Design the outer support of a rocker's hinge pin on a 1000 kg AGV.

- Datum: the pin's axis, which runs across the vehicle. The pin is 25 mm in diameter.
- The steel floor plate's top is 59 mm below the axis.
- An inner support holds the pin's other end. The two supports' facing sides are 60 mm apart, and the rocker's bearing turns between them, with a thrust flange 35 mm in diameter at each end.
- An 8 mm steel web stands on the floor plate, centred under the pin and 33.5 mm high. It meets this support's inner face.
- The pin has a groove just outside this support. A small plate in the groove, entering from the rear, must be held here by screws and come off for service.
- Loads: 1.4 kN along the vehicle, 1 kN vertically, 1 kN along the pin. The rocker swings 2.5° each way.
- Wheel spray reaches it.
- Two per vehicle, 800 a year.

Sideways thrust governs, since it bends the support about its foot. A 10 mm plate, 68 mm wide, sees 1 kN × 59 mm/(68 × 10²/6) = 52 MPa without help from the web. That is low enough for S235, which welds easily to the floor. The other loads press on the hole with 1.7 kN/(25 × 10) = 7 MPa.

The plate is laser-cut, with a straight foot 59 mm below the axis. It reaches 28 mm forward and upward, but 40 mm to the rear, where two M6 threads for the retaining plate sit 27 mm behind the axis and 22 mm apart.

The pin's hole isn't cut by the laser. Welding would pull two finished holes out of line, so it is drilled and reamed together with the inner support's hole, through a jig, after welding. A 0.5 mm lead-in on each face lets the pin enter. Powder coating leaves hole and threads bare, and also a 40 mm ring round the hole on the inner face, where the bearing's flange would rub the coating off. Grease in the hole and on the ring keeps the spray from rusting them.

The model, in CadQuery:

```python
"""Pivot lug, drawn flat: x forward and y up from the pin's axis, z along the pin."""

import cadquery as cq

FLOOR_Z = 20
FLOOR_T = 6
BASE = FLOOR_Z + FLOOR_T
PIVOT_Z = 85
PIVOT_D = 25
PIVOT_LUG_T = 10
PIVOT_LUG_R = 28
KEEPER_HOLES = ((-27, -11), (-27, 11))


def seat(plate, diameter, size=0.5):
    """A reamed or bored hole through a plate that lies on z = 0, with a lead-in on each face."""
    return (
        plate.faces(">Z").workplane(origin=(0, 0, 0))
        .hole(diameter)
        .edges("%CIRCLE").chamfer(size)
    )


foot, r = BASE - PIVOT_Z, PIVOT_LUG_R
plate = (
    cq.Workplane("XY")
    .polyline([(-40, foot), (r, foot), (r, r), (-40, r)]).close()
    .extrude(PIVOT_LUG_T)
)

result = (
    seat(plate, PIVOT_D)
    .edges(">X and >Y").fillet(24)
    .edges("<X and >Y").fillet(12)
    .faces(">Z").workplane(origin=(0, 0, 0))
    .pushPoints(KEEPER_HOLES).hole(6)
)
```
